- What it does: closes the split outer ring of a crossed roller bearing, and passes torque from a gear to the table.
- Datum: the split face, through the roller centres.
- Rollers: 5 mm diameter, at 45°, on a 79 circle.
- Table: flat split face, with a 108 bore rim 2 high round it, chamfered 0.3 at its inner edge.
- Gear: its seat lies at 7.5, and its spigot is 91.99 by 2 long.
- Eight M4 screws on a 100 circle, and two 4 mm pins on the same circle, pass through from gear to table. From the x axis, the screws stand at 22.5° and every 45° on, the pins at 100° and 280°.
- Seal: 114 shaft size, its lip at 5.0. It is slid on from the gear side; a later spare comes from the table side.
- Peak torque 60 N m; roller preload and any pull on the table.
- Grease inside, coolant mist outside the lip.
- Quantity: 400 a year.

Rollers and a seal lip both run on this ring, and nothing needs a thread in it. So it is 100Cr6, turned from tube, drilled, hardened right through and ground.

It must clamp on the split face alone, or the raceways won't meet true. Its outer step therefore starts at 2.2 mm, 0.2 clear of the table's rim, while a 107.98 spigot centres it. The corner under the step has a 0.5 mm radius for the quench.

The raceway cone runs from 86.1 down to 80 mm. On the other side a 92 mm socket, 2.5 deep, takes the gear's 2 mm spigot without touching its end.

The 114 rim is a cylinder from 4.0 to 6.6, with the lip near its middle. Lead-ins of 25° on both sides let a seal slide on from either way. The pin holes are 4.2, so the pins don't fight the spigot.

CAD program (CadQuery, mm):

```python
"""Closure ring. z = 0 on the split face. Its rim is the hard track of the output seal, with a lead-in from each side."""

from math import cos, radians, sin, sqrt, tan
import cadquery as cq

BREAK = 0.3  # broken edge
LEAD = 0.5  # lead-in chamfer
QUENCH_R = 0.5  # inside corner of a hardened piece
SLIP = 0.02  # play of a pilot, taken off the shaft
SEAL_LEAD_L, SEAL_LEAD_ANGLE = 1.8, 25  # cone that opens a seal's lip
SEAL_LEAD = 2 * SEAL_LEAD_L * tan(radians(SEAL_LEAD_ANGLE))  # on the diameter
CLEAR = {2.5: 2.9, 3: 3.4, 4: 4.5, 5: 5.5}  # ISO 273 medium
TABLE_D = 114
TABLE_H = 15.5  # its rim ends under the output seal
RACE_D, RACE_Z = 79, 13.5  # pitch circle, and its height over the table face
ROLLER_D = 5
VEE = ROLLER_D / sqrt(2)  # pitch circle to the root of a 90 degree raceway
OUTER_BORE = 80
CLOSURE_H, CLOSURE_SPIGOT_D, CLOSURE_RIM_GAP = 7.5, 108, 0.2
CLOSURE_DOWEL_HOLE, CLOSURE_SOCKET_H = 4.2, 2.5
GEAR_SPIGOT_D = 92
GEAR_PCD = 100
GEAR_SCREW = 4
GEAR_SCREWS = 8
GEAR_DOWEL_ANGLE = 100


def polar(radius, angle):
    return radius * cos(radians(angle)), radius * sin(radians(angle))


def circle_of(pcd, count, start=0):
    return [polar(pcd / 2, start + 360 * k / count) for k in range(count)]


def chamfered(corners):
    """(diameter, z) points of a half section; a third number breaks that corner."""
    points = []
    for k, (d, z, *size) in enumerate(corners):
        here = cq.Vector(d / 2, z)
        ends = [cq.Vector(c[0] / 2, c[1]) for c in (corners[k - 1], corners[(k + 1) % len(corners)])]
        points += [here + (end - here).normalized() * size[0] for end in ends] if size else [here]
    return [(2 * p.x, p.y) for p in points]


def half_section(*corners):
    return cq.Workplane("XZ").polyline([(d / 2, z) for d, z in chamfered(corners)]).close()


GEAR_HOLES = circle_of(GEAR_PCD, GEAR_SCREWS, 180 / GEAR_SCREWS)
GEAR_DOWELS = circle_of(GEAR_PCD, 2, GEAR_DOWEL_ANGLE)
RACE_ROOT_D = RACE_D + 2 * VEE
RACE_RISE = (RACE_ROOT_D - OUTER_BORE) / 2  # height of each outer raceway
CLOSURE_STEP = TABLE_H + CLOSURE_RIM_GAP - RACE_Z

spigot, socket_floor = CLOSURE_SPIGOT_D - SLIP, CLOSURE_H - CLOSURE_SOCKET_H
ring = half_section(
    (RACE_ROOT_D, 0), (spigot, 0, LEAD), (spigot, CLOSURE_STEP), (TABLE_D - SEAL_LEAD, CLOSURE_STEP), (TABLE_D, CLOSURE_STEP + SEAL_LEAD_L),
    (TABLE_D, CLOSURE_H - SEAL_LEAD_L / 2), (TABLE_D - SEAL_LEAD / 2, CLOSURE_H), (GEAR_SPIGOT_D, CLOSURE_H, BREAK),
    (GEAR_SPIGOT_D, socket_floor, LEAD), (OUTER_BORE, socket_floor, BREAK), (OUTER_BORE, RACE_RISE),
).revolve(360, (0, 0, 0), (0, 1, 0))
ring = (
    ring.edges("%CIRCLE")
    .filter(lambda e: abs(e.Center().z - CLOSURE_STEP) < 1e-3 and abs(e.radius() - spigot / 2) < 1e-3)
    .fillet(QUENCH_R)
)
ring = (
    ring.copyWorkplane(cq.Workplane("XY", origin=(0, 0, CLOSURE_H)))
    .pushPoints(GEAR_HOLES)
    .hole(CLEAR[GEAR_SCREW])
    .pushPoints(GEAR_DOWELS)
    .hole(CLOSURE_DOWEL_HOLE)
)

result = ring
```
